- A fixed pin on which one wheel of a small patient lift turns. The wheel is held from its outer side only.
- Datum: inboard face of the inner bearing, z outboard.
- It carries two 6800 bearings (10 × 19 × 5 mm) at z 0 and 9. Spacers of 12.7 mm outside diameter, 10.1 mm bore and 4 mm length follow each bearing.
- At z 18 the stack meets a 6.35 mm hanger plate, through which an M6 × 16 screw comes from outside. Bearing rings and spacers must end up clamped.
- Inboard, a motor shaft's collar ends at z −2.1. Its 6 mm bore, free during assembly, is the only way to reach the pin's inner end and stop it turning.
- Load: 530 N upward at z −0.5 with the user over one axle, briefly 1000 N over one corner.
- Indoors, slow rolling. 4 a year.

The pin has to pull a stack of rings against a plate, so it is a headed sleeve with an internal thread. It is turned from free-cutting steel and blackened.

The shank is 9.98 mm, an easy fit in the bearings. It is 17.5 mm long, half a millimetre short of the plate, so the screw squeezes the rings and not the pin's end. The head is 12.7 mm across, to bear on the inner ring, and 1.2 mm thick, which leaves 0.9 mm to the collar. An undercut beneath it lets the ring sit square.

The M6 thread is 11 mm deep for about 9 mm of screw. A 5 mm hexagon socket in the head takes a key passed through the collar's 6 mm bore; without it the screw could not be tightened reliably.

At 530 N the clamped face sees 9.8 N m, and with a user over one corner 18.5 N m. On a plain 12.7 mm spacer, with 6 kN in the screw, it would start to open at about 15.5 N m, some 3 N m too soon. The spacer's designer is therefore asked to give the outer spacer a foot against the plate, 22 mm across and 3 mm thick, which stays 1 mm clear of the bearing's outer ring. Through 3 mm of foot the pressure spreads at 30° to a width of only 16.2 mm, over which 6 kN would hold 16.9 N m, so the screw is also drawn to 7 kN, with about 8.5 N m of torque. The face then stays shut up to 19.7 N m; at the bearing, where the spacer remains 12.7 mm across, it holds 18 N m and the moment is only 14.5 N m. The pin's 1.2 mm head sees 193 MPa in shear at 7 kN, and drawn steel yields at about 230 MPa. The model below is of the pin alone, and notes the screw's torque at the thread.

The model, in build123d:

```python
"""Stub axle. Hollow pin, tapped M6, with a hexagon socket in its head; z = 0 is the shoulder under its head."""

from build123d import *

HUB_BEARING_BORE = 10
HUB_BEARING_W = 5
AXLE_PLAY = 0.02
SPACER_D = 12.7
SPACER_L = 4
AXLE_L, AXLE_HEAD, AXLE_RELIEF = 2 * (HUB_BEARING_W + SPACER_L) - 0.5, 1.2, (9.6, 1.5)  # it ends short of the hanger, so that its screw clamps rings and spacers
AXLE_THREAD, AXLE_CORE, AXLE_TAPPED = 6, 5, 11  # its screw is tightened with 8.5 N m, for 7 kN
AXLE_KEY, AXLE_KEY_DEEP = 5, 5  # socket for an ISO 2936 hexagon key, which holds the axle through the collar's bore
UP = (Align.CENTER, Align.CENTER, Align.MIN)
DOWN = (Align.CENTER, Align.CENTER, Align.MAX)

relief_d, relief_w = AXLE_RELIEF
with BuildPart() as axle:
    Cylinder((HUB_BEARING_BORE - AXLE_PLAY) / 2, AXLE_L, align=UP)
    chamfer(axle.edges().group_by(Axis.Z)[-1], 0.5)
    Cylinder(SPACER_D / 2, relief_w, align=UP, mode=Mode.SUBTRACT)
    Cylinder(relief_d / 2, relief_w, align=UP)
    Cylinder(SPACER_D / 2, AXLE_HEAD, align=DOWN)
    with Locations((0, 0, AXLE_L)):
        CounterBoreHole(AXLE_CORE / 2, AXLE_THREAD / 2, AXLE_TAPPED)
    with BuildSketch(Plane.XY.offset(-AXLE_HEAD)):
        RegularPolygon(AXLE_KEY / 2, 6, major_radius=False)
    extrude(amount=AXLE_KEY_DEEP, mode=Mode.SUBTRACT)

result = axle.part
```
